A robot reads its steering angle with an M12 inductive sensor that looks at the rim of a turning steel lever. Please design the sensor's holder.

Heights are from the deck, radii from the steering axis. The lever's rim is 53 mm up. It is eccentric: on the sensor's line its radius grows from 28.4 to 32.4 mm over the steering's range, and the sensor must never touch it. The sensor weighs 30 g. Its face stands 30 mm in front of its mounting shoulder, and its nut is 17 mm over the flats. The deck has two M5 threads at a radius of 86 mm, 13 mm to each side of the sensor's line. Expect shocks of 5 g from floor joints. 300 a year.

I start from the gap. With the mounting face at a radius of 64 mm the sensor ends at 34 mm, so the gap runs from 5.6 down to 1.6 mm, and nothing touches.

That puts the upright 22 mm inward of the deck's threads. A plain angle does it: 2 mm S235, laser-cut, folded once, zinced. The foot runs 32 mm outward from the upright, away from the lever, so its screws stay in reach of a key.

The upright is 65 mm tall, with a 12.2 mm hole at 53 mm and 12 mm of plate above its centre for the nut. The width is 40 mm, to hold two 5.5 mm holes 26 mm apart.

It must not quiver, as the gap is the signal. A shock of 5 g on 30 g is 1.5 N; at 53 mm the upright bends about 0.01 mm, against 4 mm of signal.

The model, in FreeCAD:

```python
"""Steering bracket. z = 0 is the deck; x = 0 is the mounting face, 64 mm from the steering axis, and x points toward that axis."""

import math

import FreeCAD as App
import Part
from FreeCAD import Vector

DECK_T = 8
DECK_Z = 262
DECK_TOP = DECK_Z + DECK_T
HEAD_Z = 226
LEVER_T = 8
COLUMN_HALF = 45
BEARING_PROUD = 0.5
BEARING_SPAN = 2 * (COLUMN_HALF + BEARING_PROUD)
X, Z = Vector(1, 0, 0), Vector(0, 0, 1)
SIDES = (-1, 1)


def strip(length, height, thickness, radius, y):
    """Section of a folded sheet at y: its outside corner is at x = 0, z = 0, and radius is that of the inside bend."""
    outer = radius + thickness
    c = math.cos(math.radians(45))

    def p(x, z):
        return Vector(x, y, z)

    def bend(r):
        return Part.Arc(p(-outer, outer - r), p(-outer + r * c, outer - r * c), p(-outer + r, outer)).toShape()

    return Part.Face(Part.Wire([
        Part.makeLine(p(-length, 0), p(-outer, 0)),
        bend(outer),
        Part.makeLine(p(0, outer), p(0, height)),
        Part.makeLine(p(0, height), p(-thickness, height)),
        Part.makeLine(p(-thickness, height), p(-thickness, outer)),
        bend(radius),
        Part.makeLine(p(-outer, thickness), p(-length, thickness)),
        Part.makeLine(p(-length, thickness), p(-length, 0)),
    ]))


CLEAR = {3: 3.4, 4: 4.5, 5: 5.5, 6: 6.6, 8: 9, 10: 11, 12: 13.5}
BRACKET_FEET = [(-22, s * 13) for s in SIDES]
KING_TOP = HEAD_Z + BEARING_SPAN + 2
STEERING_SENSOR_Z = KING_TOP + LEVER_T / 2 - DECK_TOP
high = STEERING_SENSOR_Z

bracket = strip(32, high + 12, 2, 2, -20).extrude(Vector(0, 40, 0))
holes = [Part.makeCylinder(CLEAR[5] / 2, 4, Vector(x, y, -1), Z) for x, y in BRACKET_FEET]
holes.append(Part.makeCylinder(12.2 / 2, 4, Vector(-3, 0, high), X))
bracket = bracket.cut(holes)

result = bracket
Part.show(result)
```
